- Skeleton of a 43 g four-rotor toy with a foam body. 200,000 a year.
- Datum: middle of its underside; x aft, y right, z up, mm.
- Motors, 7 x 16, shaft up: front faces at z 10.9 at (±50.5, 0), and z 6.4 at (0, ±42.3). Each lifts 0.24 N; crashes load them harder.
- Each stands in a 47.5 round air opening. Two 0.8 leads run inward to sockets under the board at (±12.25, 0) and (0, ±5.15), whose ears hang 2.8.
- Caps meet the frame 6.4 below each motor's face. Their loops, square to the arm, stand 4.6 from the axis, with 2.0 wide windows ending 2.8 above that joint.
- Board: 43.6 x 26 x 0.8, underside z 8, 1.6 holes at (-14, -8), (8, 8), (-14, 10.8), (14, -10.8). The first two take screws from below into a top cover.
- Two red 3 mm lights under the board shine out over the side walls at x 0, z 6. Their flanges are 3.8 across.
- A bottom cover fixes at (-18, ±15.9) and (13, ±15.9). Its cross rib at x -5, 1.2 thick, rises 2.2, but only 1.3 at its ends, which enter both side walls.

Four motors must keep their places relative to one board, so the frame is one ABS moulding: a 46 x 29 mm tray, 8 mm high with 0.9 mm walls, and four arms.

Each arm is a channel open below, about 3.7 mm wide and 4 mm high. It blocks little air and hides both leads, which two ribs pinch in a 1.4 mm gap. Two webs carry it on through the tray to the opposite arm, passing 3 mm under the board to clear the socket ears. At the middle, 0.24 N x 50.5 mm gives only about 1.5 MPa there. The rest is kept for crashes.

Motors press in between six ribs on a 6.9 mm bore. Square catches, 0.35 mm past the loops' inner faces, hold the caps.

Two 1.4 mm pegs place the board, and lugs with clearance holes pass its screws. Four ears with 1.1 mm pilot holes take the bottom cover.

The model, in CadQuery:

```python
"""Frame. The cross: a tray for the board, four channel arms that run on through it, and the tops of the pods.

Here z runs up from the floor under the aircraft, so the frame's underside, z 0 in the brief, is at z 18.5.
"""

import math
import cadquery as cq

DRAFT = 1  # degrees on moulded walls, half of it on ribs
WALL, FRAME_WALL = 0.8, 0.9  # of the lower cover and of the frame
PLAY = 0.2  # between mouldings that slide together
ROTOR_X, ROTOR_Y, ROTOR_STEP = 50.5, 42.3, 4.5
RIM_Z = 18.5  # underside of the frame and of the wing rotors' arms
ROTORS = {  # x, y, height of the pod's seam, bearing from the middle, spin seen from above (1 is anticlockwise)
    "front": (-ROTOR_X, 0, RIM_Z + ROTOR_STEP, 180, -1),
    "rear": (ROTOR_X, 0, RIM_Z + ROTOR_STEP, 0, -1),
    "right": (0, ROTOR_Y, RIM_Z, 90, 1),
    "left": (0, -ROTOR_Y, RIM_Z, 270, 1),
}
TRAY_L, TRAY_W, TRAY_R, TRAY_TOP = 46, 29, 3, 26.5
LIGHT_GAP = 4.8  # the side walls are low over this width, for the red lights
CORNER_X, CORNER_Y, CORNER_LOW = 16.2, 5, (2.2, 4)  # beyond these the tray's front and rear corners, which carry no arm, are so much lower
WEB_T = 1  # each arm runs on through the tray as two webs, which pass beside its socket and meet those of the opposite arm
WEB_DIP = (18.7, 23.5)  # bottom and top of a web where it passes under a socket's ear
LONG_WEB = [(22.4, 1.55, 18.5, 26.5), (21.6, 1.65, 18.5, 26.5), (20.4, 1.85, 18.7, 24.7), (15.4, 2.8, 18.7, 24.7), (13.5, 2.8, *WEB_DIP), (10, 2.8, *WEB_DIP), (6, 2.5, 20.9, 26), (0, 2.5, 20.9, 26)]
CROSS_WEB = [(13.9, 1.55, 18.5, 22.5), (7.8, 2.8, *WEB_DIP), (0, 2.8, *WEB_DIP)]  # distance from the middle and from the arm's line, bottom, top
ARM_W, ARM_H, CHANNEL_W = 3.7, 4, 1.7
LEAD_GRIP, LEAD_GRIP_AT = 1.4, 12  # two ribs narrow each channel to this, so far from the pod, and pinch the leads
ARM_ROOT = (26.5, 30)  # the front and rear arms are as deep as the tray to the first, and at their own depth from the second
EAR_X, EAR_Y, BOSS_D, EAR_H = (-18, 13), 15.9, 3.6, 5.8  # the ears take the bottom cover's screws
EARS = [(x, side * EAR_Y) for x in EAR_X for side in (-1, 1)]
BOARD_SCREWS, BOARD_PEGS = [(-14, -8), (8, 8)], [(-14, 10.8), (14, -10.8)]
LUG_T, PEG_D = 1.4, 1.4
PILOT_D = 1.1
CLEAR_D = 1.6
COVER_SCREW_L = 5
PILOT_SPARE = 0.6
MOTOR_D = 7
MOTOR_FACE = 6.4
CUP_D, CUP_H, CUP_MOUTH = 9.1, 7.35, 3.2
CUP_VENT_D, CUP_VENT_Z = 1.2, 4.5
CRUSH_BORE, CRUSH_RIBS, CRUSH_W, CRUSH_L = MOTOR_D - 0.1, 6, 1, 5  # crush ribs in cup and cap grip the can, tightest at its ends
CATCH_W, CATCH_TOP, CATCH_OUT = 1.6, 2.6, 4.95
BOARD_T = 0.8
ROOF_RIB_X = -5
ROOF_RIB_T = 1.2
ROOF_RIB_END = 1.3


def drafted(x, y, z, length, width, height, radius=0.0, draft=DRAFT):
    """A block centred on x, y that rises from z (or hangs, if height is negative) and narrows by its draft."""
    block = cq.Workplane(cq.Plane(origin=(x, y, z), xDir=(1, 0, 0), normal=(0, 0, math.copysign(1, height))))
    if radius:
        block = block.placeSketch(cq.Sketch().rect(length, width).vertices().fillet(radius))
    else:
        block = block.rect(length, width)
    return block.extrude(abs(height), taper=draft)


def drafted_round(x, y, z, diameter, height, draft=DRAFT):
    """The same for a boss, peg or cored hole."""
    foot, up = cq.Vector(x, y, z), cq.Vector(0, 0, 1)
    if not draft:
        return cq.Workplane(obj=cq.Solid.makeCylinder(diameter / 2, height, foot, up))
    return cq.Workplane(obj=cq.Solid.makeCone(diameter / 2, diameter / 2 - height * math.tan(math.radians(draft)), height, foot, up))


def lead_in(x, y, z, diameter, way):
    """The chamfered mouth of a hole that runs up (way 1) or down from z."""
    return cq.Solid.makeCone(diameter / 2 + 0.2, diameter / 2 - 0.05, 0.25, cq.Vector(x, y, z), cq.Vector(0, 0, way))


def pod_place(name):
    """A pod's axis at its seam; its arm runs towards local -x."""
    x, y, z, bearing, _ = ROTORS[name]
    return cq.Location((x, y, z), (0, 0, bearing))


def arm_span(name):
    """From the pod's axis back to the inside of the tray."""
    x, y = ROTORS[name][:2]
    return math.hypot(x, y) - ((TRAY_L if x else TRAY_W) / 2 - FRAME_WALL)


def web_rows(name):
    return LONG_WEB if ROTORS[name][0] else CROSS_WEB


def arm_webs(name):
    """The two webs that carry an arm from the tray's wall to its middle."""
    sections = []
    for r, offset, bottom, top in web_rows(name):
        high, low = (WEB_T / 2 - (TRAY_TOP - z) * math.tan(math.radians(DRAFT / 2)) for z in (top, bottom))
        points = [(r, offset - low, bottom), (r, offset + low, bottom), (r, offset + high, top), (r, offset - high, top)]
        sections.append(cq.Wire.makePolygon([cq.Vector(*p) for p in points], close=True))
    web = cq.Solid.makeLoft(sections, True)
    turn = cq.Location((0, 0, 0), (0, 0, ROTORS[name][3]))
    return [one.moved(turn) for one in (web, web.mirror("XZ"))]


def frame_room():
    """All that the frame hollows out from below: the tray, the lead channels, the motor sockets, the pilot holes and the notches for the lower cover."""
    room = drafted(0, 0, RIM_Z - 1, TRAY_L - 2 * FRAME_WALL, TRAY_W - 2 * FRAME_WALL, TRAY_TOP - RIM_Z + 1, TRAY_R - FRAME_WALL)
    for name, (_, _, seam, _, _) in ROTORS.items():
        place = pod_place(name)
        span, drop = arm_span(name) + 0.5, seam - RIM_Z + 1
        channel = drafted(-span / 2, 0, -drop, span, CHANNEL_W + 0.1, drop + ARM_H - FRAME_WALL, draft=DRAFT / 2)
        room = room.union(channel.val().moved(place)).union(motor_socket().val().moved(place))
        for side in (-1, 1):
            grip = drafted(-LEAD_GRIP_AT, side * (LEAD_GRIP + 1) / 2, ARM_H, 1.2, 1, -ARM_H - drop, draft=DRAFT / 2)
            room = room.cut(grip.val().moved(place))
    for x, y in EARS:
        room = room.union(drafted_round(x, y, RIM_Z, PILOT_D, COVER_SCREW_L - WALL + PILOT_SPARE, 0))
        room = room.union(lead_in(x, y, RIM_Z, PILOT_D, 1))
    half, top = ROOF_RIB_T / 2 + 0.1, ROOF_RIB_END + PLAY
    flank = [(half + 0.5, -1), (half + 0.5, 0), (half, 0.6), (half - 0.02, top)]
    notches = (
        cq.Workplane("XZ", origin=(ROOF_RIB_X, 0, RIM_Z))
        .polyline(flank + [(-x, z) for x, z in reversed(flank)])
        .close()
        .extrude(TRAY_W / 2 + 0.5, both=True)
    )
    return room.union(notches)


def crush_ribs(end, way):
    """Ribs round the can that are tightest at its end, and run out upward (way 1) or downward."""
    section = [(CUP_D / 2, CRUSH_L + 0.9), (MOTOR_D / 2 + 0.18, CRUSH_L + 0.9), (MOTOR_D / 2, CRUSH_L), (CRUSH_BORE / 2, 0), (CUP_D / 2, 0)]
    arc = math.degrees(2 * CRUSH_W / CRUSH_BORE)
    rib = cq.Workplane("XZ").polyline([(r, end + way * z) for r, z in section]).close().revolve(arc, (0, 0, 0), (0, 1, 0))
    turns = [(k + 0.5) * 360 / CRUSH_RIBS - arc / 2 for k in range(CRUSH_RIBS)]
    ribs = rib.rotate((0, 0, 0), (0, 0, 1), turns[0])
    for turn in turns[1:]:
        ribs = ribs.union(rib.rotate((0, 0, 0), (0, 0, 1), turn))
    return ribs


def motor_socket():
    wide = MOTOR_D / 2 + 0.03
    socket = (
        cq.Workplane("XZ")
        .polyline([(0, -1), (wide + 0.25, -1), (wide + 0.25, 0), (wide + 0.08, 0.4), (wide, MOTOR_FACE), (CUP_MOUTH / 2 + 0.05, MOTOR_FACE), (CUP_MOUTH / 2, CUP_H), (0, CUP_H)])
        .close()
        .revolve(360, (0, 0, 0), (0, 1, 0))
    )
    return socket.cut(crush_ribs(MOTOR_FACE, -1))


def cup_vent(length=CUP_D / 2):
    """The hole that lets air past the motor, on the far side from the arm."""
    return cq.Workplane("YZ", origin=(MOTOR_D / 2 - 0.5, 0, CUP_VENT_Z)).circle(CUP_VENT_D / 2).extrude(length)


def motor_cup():
    """The top of a pod, with two catches for the cap."""
    cup = drafted_round(0, 0, 0, CUP_D, CUP_H).faces(">Z").edges().fillet(0.9)
    section = [(4, CATCH_TOP - 1.8), (CUP_D / 2 - 0.15, CATCH_TOP - 1.8), (CATCH_OUT, CATCH_TOP - 0.4), (CATCH_OUT, CATCH_TOP), (4, CATCH_TOP)]
    for side in (-1, 1):
        cup = cup.union(cq.Workplane("YZ").polyline([(side * y, z) for y, z in section]).close().extrude(CATCH_W / 2, both=True))
    return cup.cut(cup_vent())


frame = drafted(0, 0, RIM_Z, TRAY_L, TRAY_W, TRAY_TOP - RIM_Z, TRAY_R)
for x in EAR_X:
    frame = frame.union(drafted(x, 0, RIM_Z, BOSS_D, 2 * EAR_Y + BOSS_D, EAR_H, BOSS_D / 2 - 0.2))
for name, (_, _, seam, _, _) in ROTORS.items():
    span, drop = arm_span(name), seam - RIM_Z
    under = [(-span, -drop), (ARM_ROOT[0] - ROTOR_X, -drop), (ARM_ROOT[1] - ROTOR_X, 0)] if drop else [(-span, 0)]
    arm = (
        cq.Workplane("XZ")
        .polyline(under + [(0, 0), (0, ARM_H), (-span, ARM_H)])
        .close()
        .extrude(ARM_W, both=True)
        .intersect(drafted(-span / 2, 0, -drop, span + 2, ARM_W + 0.15, drop + ARM_H))
        .faces(">Z")
        .edges("|X")
        .fillet(0.6)
    )
    frame = frame.union(arm.val().moved(pod_place(name)))
    frame = frame.union(motor_cup().val().moved(pod_place(name)))
frame = frame.cut(frame_room())
frame = frame.cut(drafted(0, 0, TRAY_TOP, LIGHT_GAP, TRAY_W + 2, RIM_Z + ARM_H - TRAY_TOP))
for way, low in zip((-1, 1), CORNER_LOW):
    for side in (-1, 1):
        frame = frame.cut(drafted(way * TRAY_L / 2, side * TRAY_W / 2, TRAY_TOP, TRAY_L - 2 * CORNER_X, TRAY_W - 2 * CORNER_Y, -low))
frame = frame.union(cq.Workplane().newObject([web for name in ROTORS for web in arm_webs(name)]))
for x, y in BOARD_SCREWS + BOARD_PEGS:  # lugs under the board
    side = math.copysign(1, y)
    wall = side * (TRAY_W / 2 - FRAME_WALL / 2)
    lug = (
        cq.Workplane("XY", origin=(0, 0, TRAY_TOP))
        .moveTo(x - BOSS_D / 2, wall)
        .lineTo(x - BOSS_D / 2, y)
        .threePointArc((x, y - side * BOSS_D / 2), (x + BOSS_D / 2, y))
        .lineTo(x + BOSS_D / 2, wall)
        .close()
    )
    if (x, y) in BOARD_SCREWS:
        lug = lug.moveTo(x, y).circle(CLEAR_D / 2)
    frame = frame.union(lug.extrude(-LUG_T))
for x, y in BOARD_PEGS:
    frame = frame.union(drafted_round(x, y, TRAY_TOP, PEG_D, BOARD_T + 0.5).faces(">Z").edges().chamfer(0.3))

result = frame
```
